- Job: hold the rotating bell of a drone's motor in its bearings, and centre the propeller hub on top.
- Datum: the bell's top face; depths are measured down from it.
- Bell: aluminium, 12.00 mm bore, from 0 to 12.5 mm.
- A loose 2.5 mm shim, then a bearing of 12 mm bore from 15 to 21 mm, a loose sleeve, and a second bearing from 42 to 48 mm. The inner rings, shim and sleeve must be clamped together from below.
- Hub: sits on the datum, with a 16 mm reamed bore 17.7 mm high, which a cap covers. It is screwed to the bell, so torque bypasses the shaft.
- Loads: 170 N of lift; 6.5 N m of tilt at the upper bearing; 4,700 rpm.
- Rain and crop chemicals.
- 1,600 a year.

Lift tries to pull the bell off the shaft, so the shaft has a head. It is 15.95 mm across, sits on the bell's top face and carries 170 N on its shoulder even if the press fit slips. It stands 4 mm high and doubles as the hub's pilot.

Stainless 303 turns freely and needs no coating on its fits. The press seat is 12.04 mm and the journal 11.99 mm; both are turned in one chucking, so that bell and bearings share an axis.

The lower end stops 0.8 mm short of the last bearing's face. An M5 screw and a washer therefore press on the inner ring, not on the shaft, and clamp the whole stack against the bell.

A 7.5 mm hole, 33 mm deep from the top, saves about 12 g. The hollow section still has 144 mm3, so 6.5 N m of tilt gives 45 MPa at the upper bearing.

CAD program (FreeCAD, mm):

```python
"""Motor shaft. z points up from the axis of the drone's arm; the datum, the bell's top face, is at z = 79."""

import FreeCAD as App
import Part
from FreeCAD import Vector

UP = Vector(0, 0, 1)
DOWN = Vector(0, 0, -1)
PITCH = {3: 0.5, 4: 0.7, 5: 0.8, 6: 1, 8: 1.25, 12: 1.5}
SUNK_HEAD = 6.72


def hole(at, along, d, depth, kind="through"):
    """kind: through, countersunk, blind, flat (flat-bottomed), ream, tap (blind) or tap through."""
    return dict(at=Vector(*at), along=along, d=d, depth=depth, kind=kind)


BEARING, BEARING_Z = (12, 24, 6), (31, 58)  # 6901
BELL_ROOF = 66.5
BELL_TOP = 79
PILOT_D, PILOT_TOP, SHAFT_LOW, JOURNAL_D = 16, BELL_TOP + 4, BEARING_Z[0] + 0.8, BEARING[0] - 0.01  # the shaft ends short, so the washer clamps the inner rings
SHAFT_OUT = [(11, SHAFT_LOW), (JOURNAL_D, SHAFT_LOW + 1), (JOURNAL_D, BELL_ROOF - 2), (BEARING[0] + 0.04, BELL_ROOF - 1), (BEARING[0] + 0.04, BELL_TOP), (PILOT_D - 0.05, BELL_TOP),
             (PILOT_D - 0.05, PILOT_TOP - 0.5), (PILOT_D - 1, PILOT_TOP)]
SHAFT_HOLES = [hole((0, 0, SHAFT_LOW), UP, 5, 11, "tap"), hole((0, 0, PILOT_TOP), DOWN, 7.5, 33, "flat")]


def rod(at, along, d, length):
    return Part.makeCylinder(d / 2, length, at, along)


def drill(body, holes):
    """Cuts holes in the body. A blind thread has its tap drill below it."""
    cutters = [rod(h["at"], h["along"], h["d"], h["depth"]) for h in holes]
    cutters += [rod(h["at"], h["along"], h["d"] - PITCH[h["d"]], h["depth"] + 2.5 * PITCH[h["d"]]) for h in holes if h["kind"] == "tap"]
    cutters += [Part.makeCone(h["d"] / 2, 0, 0.3 * h["d"], h["at"] + h["along"] * h["depth"], h["along"]) for h in holes if h["kind"] == "blind"]
    cutters += [Part.makeCone(SUNK_HEAD / 2, 0, SUNK_HEAD / 2, h["at"], h["along"]) for h in holes if h["kind"] == "countersunk"]
    return body.cut(cutters).removeSplitter()


def turn(outside, inside=None):
    """Makes a turned body from its outer and inner profile, each (diameter, position) in rising order."""
    inside = inside or [(0, outside[0][1]), (0, outside[-1][1])]
    points = [Vector(d / 2, 0, s) for d, s in outside + inside[::-1]]
    profile = Part.Face(Part.makePolygon(points + points[:1]))
    return profile.revolve(Vector(0, 0, 0), UP, 360)


part = turn(SHAFT_OUT)
part = drill(part, SHAFT_HOLES)

result = part
Part.show(result)
```
